A circuit board lies against the metal end of a small motor, and its solder must not touch that end. Something has to keep the two apart. Positions are from the motor's axis.
- The motor's end is flat over a diameter of 16.4 mm.
- Two solder tags, 0.9 mm across, stand out of it at y ±5.5 mm and go into the board.
- The gap between motor and board is 0.25 mm. The separator sets it while the tags are soldered.
- Two screw posts of 2 mm radius stand at x −8.2, y ±8 mm.
- It must stay in place when the motor's end faces up or down and the board isn't on yet.
- Supply is 8.4 V at most.
- 50,000 a year.

At 8.4 V almost any film insulates, so the gap sets the thickness: 0.25 mm of polyimide, adhesive included. It is self-adhesive, which holds it on the motor until the board is on, and it is die cut from the roll.

The outline is a 16.4 mm square, as wide as the motor's flat end. A plain square would run into the screw posts at two corners. Rounding all four to R6 leaves about 0.3 mm there and still covers the flat, except at the tags' holes.

Two closed holes of 1.3 mm pass the tags, 0.2 mm clear all round. Notches 3 mm wide and open to the edge would keep the film away from the solder's heat, but they would bare about 1 mm of metal round each tag, just where the solder is: what runs through the board's hole has only 0.25 mm to go before it touches the motor. Film this close to the joints must stand their heat. PET would melt there, so the film is polyimide. Its adhesive is an acrylic made for soldering heat, not the usual silicone, whose vapour would foul the motor's brushes.

One thing is asked of the motor's designer: each tag's own insulator in the motor's end must be at least 1.7 mm across, so that no metal shows in the hole even when the film sits 0.2 mm off centre, which is as far as the tags let it go. The insulator mustn't stand proud of the end, or the film won't lie flat. The pad is symmetrical, so it fits either way round.

CAD program (OpenSCAD, mm):

```openscad
// Insulating pad. It covers the motor's end and spaces the board off it; two closed holes pass the tags.

$fn = 96;

tag_pitch = 11;

// polyimide pad between the motor's end and the board; its thickness includes the adhesive
film_size = 16.4;
film_r = 6;
film_t = 0.25;
film_hole_d = 1.3;

linear_extrude(film_t)
    difference() {
        offset(r = film_r)
            square(film_size - 2 * film_r, center = true);
        // Closed round the tags, so that solder can't reach the motor's end
        for (y = [-1, 1] * tag_pitch / 2)
            translate([0, y])
                circle(d = film_hole_d);
    }
```
